On a side brush's spindle sits the last gear of the arm, turning at 200 rpm. Its driver is a glass-filled nylon idler with 20 teeth of module 0.6, 20°, at 16.8 mm centres. Two bush housings face each other on the spindle's axis: the lower one, 11.8 mm across, ends at z = 0, and the upper one begins at z 3.4. The idler's teeth reach from z -0.8 to 3.2. The spindle is stainless steel, 5.94 mm across and knurled where the gear sits. When hair stops the brush, the teeth see 34 N. Production is 500,000 a year.

The housings leave 3.4 mm on the axis, but the idler offers 4 mm of tooth. So the rim is 4 mm high and hangs down round the lower housing, while the hub is only 3 mm and runs between the two with 0.2 mm at each end. The recess inside the rim is 17.3 mm across, well clear of the 11.8 mm housing.

The centres set 36 teeth. Over the full 4 mm face, with a form factor of 0.38, a jam gives 34 / (4 × 0.6 × 0.38) = 37 MPa. Acetal carries that, and it runs quietly on the nylon idler.

The gear is injection moulded over the spindle's knurl, which holds it both in turning and along the axis. Between a 10 mm hub and a rim 1.4 mm thick under the teeth it is cored to a 1.6 mm web, so that no thick section sinks and pulls the teeth out of round.

CAD program (build123d, mm):

```python
"""Output gear, drawn upside down: z = 0 here is its top face, which stands at z 3.2 on the spindle's axis, and z counts downward."""

import math
from build123d import *

def polar(radius, angle, about=(0, 0)):
    return (about[0] + radius * math.cos(math.radians(angle)), about[1] + radius * math.sin(math.radians(angle)))


WALL = 1.4
DRAFT = 1.0
MODULE = 0.5
ARM_MODULE = 0.6
PRESSURE_ANGLE = 20
BACKLASH = 0.1
FACE, ARM_FACE, WEB, ROOT_ROUND = 3.0, 4.0, 1.6, 0.3
LONG_TIP = 0.1  # only for gears with profile shift; this one has none
OUTPUT_TEETH = 36
PIVOT = (0, 0)
SPINDLE_D = 6.0
SPINDLE_PLAY = 0.06
ON_BASE = (Align.CENTER, Align.CENTER, Align.MIN)


def disc(at, diameter):
    with BuildSketch() as sketch:
        with Locations(at):
            Circle(diameter / 2)
    return sketch.sketch


def prism(sketch, bottom, top, mode=Mode.ADD):
    return extrude(sketch.moved(Pos(0, 0, bottom)), amount=top - bottom, dir=(0, 0, 1), mode=mode)


def boss(at, diameter, wide, narrow, mode=Mode.ADD, draft=DRAFT):
    """A round drafted boss or pocket, with that diameter at the first height."""
    height = abs(narrow - wide)
    radii = (diameter / 2, diameter / 2 - height * math.tan(math.radians(draft)))
    with Locations((*at, min(wide, narrow))):
        Cone(*(radii if narrow > wide else radii[::-1]), height, align=ON_BASE, mode=mode)


def bore(at, diameter, mouth, end, lead_in=0.0):
    """A straight hole from the height of its mouth to another."""
    prism(disc(at, diameter), min(mouth, end), max(mouth, end), Mode.SUBTRACT)
    if lead_in:
        boss(at, diameter + 2 * lead_in, mouth, mouth + math.copysign(1.5 * lead_in, end - mouth), Mode.SUBTRACT, 45)


def root_radius(teeth, shift=0.0, module=MODULE):
    return module * (teeth / 2 - 1.25 + shift) - (LONG_TIP if shift > 0 else 0)


def tip_radius(teeth, shift=0.0, module=MODULE):
    return module * (teeth / 2 + 1 + shift) + (LONG_TIP if shift < 0 else 0)


def gear_outline(teeth, shift=0.0, module=MODULE):
    """Involute teeth with round roots, the first on +x, each thinned by half of the backlash."""
    alpha, pitch = math.radians(PRESSURE_ANGLE), module * teeth / 2
    root, tip, base = root_radius(teeth, shift, module), tip_radius(teeth, shift, module), pitch * math.cos(alpha)
    foot = root + ROOT_ROUND * module

    def half_tooth(radius):
        pressure = math.acos(min(base / radius, 1))
        at_pitch = (math.pi / 2 + 2 * shift * math.tan(alpha)) / teeth - BACKLASH / (4 * pitch)
        return math.degrees(at_pitch + math.tan(alpha) - alpha - math.tan(pressure) + pressure)

    radii = [foot + (tip - foot) * k / 5 for k in range(6)]
    step = 360 / teeth
    with BuildSketch() as sketch:
        with BuildLine():
            for angle in (k * step for k in range(teeth)):
                Spline(*(polar(r, angle - half_tooth(r)) for r in radii))
                CenterArc((0, 0), tip, angle - half_tooth(tip), 2 * half_tooth(tip))
                flank = Spline(*(polar(r, angle + half_tooth(r)) for r in reversed(radii)))
                ThreePointArc(flank @ 1, polar(root, angle + step / 2), polar(foot, angle + step - half_tooth(foot)))
        make_face()
    return sketch.sketch


def arm_wheel(teeth):
    """Its rim is longer than its hub, and in place it hangs down round the lower housing. Returns the rim's inner diameter."""
    inside = 2 * (root_radius(teeth, module=ARM_MODULE) - WALL)
    prism(gear_outline(teeth, module=ARM_MODULE), 0, ARM_FACE)
    bore(PIVOT, inside, ARM_FACE, FACE)
    return inside


with BuildPart() as part:
    rim_d = arm_wheel(OUTPUT_TEETH)
    prism(disc(PIVOT, rim_d) - disc(PIVOT, SPINDLE_D + 4), WEB, FACE, Mode.SUBTRACT)
    bore(PIVOT, SPINDLE_D - SPINDLE_PLAY, 0, FACE)

result = part.part
```
